- Carries and turns a robot's drive wheel; 600 a year.
- Datum: the inboard bearing's inner end, counting outward.
- Two taper roller bearings 32008 (bore 40 mm) lie from 0 to 19 and 23 to 42 mm. They are set by a slotted nut M40 × 1.5, 9 mm wide, on a 1.25 mm washer with a 6 mm inner tab.
- A seal for a 50 mm shaft runs from 43.5 to 51.5 mm, flush with the housing's end.
- The reducer's 20 mm shaft enters from inboard and ends at 21.5 mm; its 6 mm key lies from −10.5 to 17.5. The reducer's face is at −15.5 mm.
- The wheel's disc lies at 60.5 mm, with a 79 mm recess 2.5 mm deep and six M8 screws on a 62 mm circle. Its middle plane is at 55.5 mm.
- A rubber-covered sealing cap, 28 × 5 mm, is pressed into the shaft's outer end, from 55.5 to 60.5 mm.
- Loads: 4 kN on the wheel, 120 N m peak, 172 rpm.

The reducer's shaft must end inside the bearings, so the wheel shaft is hollow. It is turned from C45 and 72.5 mm long.

A 20 mm bore with a broached keyway takes the torque. At 120 N m the key's 28 mm press with about 170 MPa, which C45 bears as a peak. Further out the bore opens to 28 mm, so the broach runs out freely, and its end is the seat of the cap that keeps dirt out.

The bearings sit on a 40 mm seat against a 50 mm shoulder, which is also the seal's track. The thread ends 3.5 mm short of the reducer, and a slot takes the washer's tab. Wheel load bends the section at the outer bearing with only about 20 MPa.

The flange is 78.85 mm across, to centre the wheel, and 8 mm thick, one diameter of thread for the M8 screws. Clamped, these pass on the torque by friction.

CAD program (build123d, mm):

```python
"""Wheel shaft. z counts outward, and the brief's datum, the inboard bearing's inner end, lies at z = 0.5."""

import math
from functools import cache
from build123d import *

TIGHT = 0.02


def ring(radius, count, start=0.0, centre=(0, 0)):
    turns = [math.radians(start + 360 * k / count) for k in range(count)]
    return [(centre[0] + radius * math.cos(a), centre[1] + radius * math.sin(a)) for a in turns]


RIM_Z = 260
HUB_FLANGE = 18
HUB_NOSE = 79
HUB_WEB, TAPER_W = (19.5, 23.5), 19  # between the two 32008 bearings
SHAFT_FLANGE = (53, 61)
WHEEL_CIRCLE = 31
MB8 = (62, 1.25, 6, 17.5)
WHEEL_SCREWS = ring(WHEEL_CIRCLE, 6)
OUTPUT_D = 20
OUTPUT_L = 40
UP = (0, 0, 1)
HIGH = (Align.CENTER, Align.CENTER, Align.MAX)


def facing(origin, way, across=None):
    """A place whose z points along way."""
    way = Vector(way).normalized()
    level = Vector(UP).cross(way)
    return Plane(origin, x_dir=across or (level if level.length > 0.01 else (1, 0, 0)), z_dir=way).location


def chamfered(points, edge):
    """(diameter, z) points round a half section as (radius, z), with a lead-in at each outside corner."""
    line = [Vector(d / 2, z) for d, z in points]
    corners = list(zip([line[-1], *line], line, [*line[1:], line[0]]))
    sense = sum(p.cross(b).Z for _, p, b in corners)
    out = []
    for a, p, b in corners:
        square = abs((p - a).dot(b - p)) < 1e-6 and min((p - a).length, (b - p).length) > 2 * edge
        if edge and p.X > 0 and square and (p - a).cross(b - p).Z * sense > 0:
            out += [p + (a - p).normalized() * edge, p + (b - p).normalized() * edge]
        else:
            out.append(p)
    return [(p.X, p.Y) for p in out]


def turned(points, edge=0.5):
    with BuildSketch(Plane.XZ) as section:
        Polygon(*chamfered(points, edge), align=None)
    return section.sketch


def steps(*rows):
    """(diameter, z from, z to) rows as points of a half section."""
    return [point for d, a, b in rows for point in ((d, a), (d, b))]


def drilled(places, d, depth=None):
    """So deep, or right through."""
    with Locations(*places):
        Cylinder(d / 2, depth or 2 * RIM_Z, align=HIGH if depth else Align.CENTER, mode=Mode.SUBTRACT)


def keyway(bore, width, depth, z0, z1):
    """DIN 6885 keyway in a hub, towards +x."""
    with Locations((0, 0, z0)):
        Box(bore / 2 + depth, width, z1 - z0, align=(Align.MIN, Align.CENTER, Align.MIN), mode=Mode.SUBTRACT)


CONE_BACK = HUB_WEB[0] - TAPER_W  # washer and nut lie behind it; the nut is 5.25 clear of the reducer, and the shaft's end 3.5
SHAFT_START = CONE_BACK - 12
SHAFT_THREAD = CONE_BACK - 0.5
SHAFT_END = SHAFT_FLANGE[1]
KEY_END = OUTPUT_L + 2 - HUB_FLANGE
WHEEL_PILOT = HUB_NOSE
SHAFT_SLOT, TAB_ROOM = 16, 0.25


def tab_slot(washer, end, length):
    """The slot for a lock washer's tab, on the -x side of a shaft, from its end."""
    _, _, width, radius = washer
    with BuildSketch(Plane(facing((TAB_ROOM - radius, 0, end), (-1, 0, 0), UP))) as slot:
        SlotOverall(2 * length, width + 1)
    return slot.sketch


@cache
def make_wheel_shaft():
    shoulder, flange = HUB_WEB[1] + TAPER_W, SHAFT_FLANGE[0]
    with BuildPart() as shaft:
        revolve(turned(steps((40, SHAFT_START, SHAFT_THREAD), (37.8, SHAFT_THREAD, SHAFT_THREAD + 3), (40 + TIGHT, SHAFT_THREAD + 3, shoulder), (50, shoulder, flange),
                             (WHEEL_PILOT - 0.15, flange, SHAFT_END), (28, SHAFT_END, KEY_END), (OUTPUT_D, KEY_END, SHAFT_START))), Axis.Z)
        keyway(OUTPUT_D, 6, 2.8, SHAFT_START, KEY_END)
        extrude(tab_slot(MB8, SHAFT_START, SHAFT_SLOT), 5, mode=Mode.SUBTRACT)
        drilled(WHEEL_SCREWS, 8)
    return shaft.part


result = make_wheel_shaft()
```
